- Closes the battery bay under a robotic mower and carries the pack. 30,000 a year.
- Datum: middle of the bay on the chassis underside, 83 mm above the ground; x left, y back, z up, mm.
- Bay mouth: 132 × 44, corners 3.
- Screw bosses for 2.9 mm screws: (±73, ±13).
- Seal: a 3 mm foam gasket round the mouth, to be squeezed to 1.9.
- Pack: 96 × 42 in plan, 0.55 kg, middle at x -17. Its base must sit at z -17, and a foam pad presses it down from above.
- The space from x 34 to the bay's left end stays free for plug and lead.
- Guard fins end at y -30; the two outer ones, at x ±92, at y -2. Two handle posts, 13 across, stand at (±57, 36).
- Wet grass, stones, hose jets from below.
- Opened by the owner with a screwdriver.

The pack hangs 17 mm below the chassis, so the hatch has to be a tray and not a flat lid. Its inside is 16 mm deep, and three ribs 1 mm high bring the pack's base to the right level. A taller cross rib stops the pack 0.4 mm from its end and keeps the plug's space free.

I mould it in PP-GF30 with a straight pull and 1° of draft on the tray. The flange is 160 × 58 mm and 3 mm thick, which fits between the fins and the handle posts. The tray's walls stiffen it between the screws, so the gasket stays squeezed along the long sides.

A screw through foam can be overtightened. A collar 1.9 mm high therefore stands round each hole and meets the chassis when the foam is at its right thickness. The lower edges are rounded by 3 mm.

CAD program (build123d, mm):

```python
"""Battery hatch. A tray under the battery. Here z = 0 is the top of its flange, which sits 1.9 below the chassis underside, the brief's z = 0. The walls keep the gasket squeezed between the screws, and ribs hold the pack."""

import math
from build123d import *

SIDES = (1, -1)
WALL = 3
REAR_Z = 83
COLLAR_D = 5.8  # where a screw passes through rubber or foam, it clamps a collar
BAY = (132, 44)
BAY_Y = 82
BATTERY_X = -17
BATTERY_Z = 66
INLET_STEP = 32
HATCH = (160, 58)
HATCH_SCREWS = [(73, BAY_Y - 13), (73, BAY_Y + 13)]
GASKET_GAP = 1.9


def outline(corners, inset=0):
    """A face through corners (x, y) or (x, y, radius), moved inward by inset."""
    points = [Vector(*c[:2]) for c in corners]
    sense = math.copysign(1, sum(a.cross(b).Z for a, b in zip(points, points[1:] + points[:1])))
    bends = []
    for k, (p, corner) in enumerate(zip(points, corners)):
        before, after = (p - points[k - 1]).normalized(), (points[(k + 1) % len(points)] - p).normalized()
        turn = math.atan2(before.cross(after).Z, before.dot(after))
        inward = Vector(0, 0, sense).cross(before + after).normalized()
        convex = math.copysign(1, turn) * sense
        p = p + inward * (inset / math.cos(turn / 2))
        radius = max(corner[2] - inset * convex, 0.3) if len(corner) > 2 and corner[2] else 0
        reach = radius * abs(math.tan(turn / 2))
        bends.append((p - before * reach, p + inward * (convex * radius * (1 / math.cos(turn / 2) - 1)), p + after * reach, radius))
    edges = []
    for (a, mid, b, radius), following in zip(bends, bends[1:] + bends[:1]):
        edges += [Edge.make_three_point_arc(a, mid, b)] if radius else []
        edges.append(Edge.make_line(b, following[0]))
    face = Face(Wire(edges))
    return face if face.normal_at().Z > 0 else -face


def rectangle(w, h, radius=0, x=0, y=0):
    return [(x + i * w / 2, y + j * h / 2, radius) for i, j in ((1, -1), (1, 1), (-1, 1), (-1, -1))]


def slope(degrees):
    return math.tan(math.radians(degrees))


def prism(corners, z0, z1, draft=0, inset=0):
    """The outline, of its size at z0, raised or sunk to z1; it narrows by draft on the way."""
    start = Pos(0, 0, z0) * outline(corners, inset)
    if not draft:
        return Solid.extrude(start, (0, 0, z1 - z0))
    end = Pos(0, 0, z1) * outline(corners, inset + abs(z1 - z0) * slope(draft))
    return Solid.make_loft([start.outer_wire(), end.outer_wire()], ruled=True)


def peg(d, z0, z1, x=0, y=0, draft=0):
    """A round boss or core pin, d across at z0, that narrows toward z1."""
    base = Plane((x, y, z0), x_dir=(0.6, 0.8, 0), z_dir=(0, 0, z1 - z0))
    if not draft:
        return Solid.make_cylinder(d / 2, abs(z1 - z0), base)
    return Solid.make_cone(d / 2, d / 2 - abs(z1 - z0) * slope(draft), abs(z1 - z0), base)


def pairs(places):
    """Left-hand places and their twins on the right."""
    return [(side * p[0], *p[1:]) for p in places for side in SIDES if p[0] or side > 0]


def rib(a, b, thick, z0, z1, draft=0.6):
    """A rib from a to b in plan, thick at its root z0."""
    run = Vector(*b) - Vector(*a)
    return Pos((Vector(*a) + Vector(*b)) / 2) * Rot(0, 0, math.degrees(math.atan2(run.Y, run.X))) * prism(rectangle(run.length, thick), z0, z1, draft)


tray, floor = rectangle(*BAY, 3), BATTERY_Z - 1 - (REAR_Z - GASKET_GAP)
with BuildPart() as part:
    add([prism(rectangle(*HATCH, 9), 0, -WALL), prism(tray, 0, floor - WALL, 1, -WALL)])
    fillet(part.faces().sort_by(Axis.Z)[0].edges(), 3)
    add(prism(tray, 0, floor, 1), mode=Mode.SUBTRACT)
    add([rib((BATTERY_X - 40, y), (BATTERY_X + 40, y), 2, floor, floor + 1) for y in (-15, 0, 15)])
    add(rib((INLET_STEP + 0.4, -16), (INLET_STEP + 0.4, 16), 2, floor, floor + 10))
    add([peg(COLLAR_D, 0, GASKET_GAP, x, y - BAY_Y) for x, y in pairs(HATCH_SCREWS)])
    add([peg(3.2, GASKET_GAP, -WALL, x, y - BAY_Y) for x, y in pairs(HATCH_SCREWS)], mode=Mode.SUBTRACT)

result = part.part
```
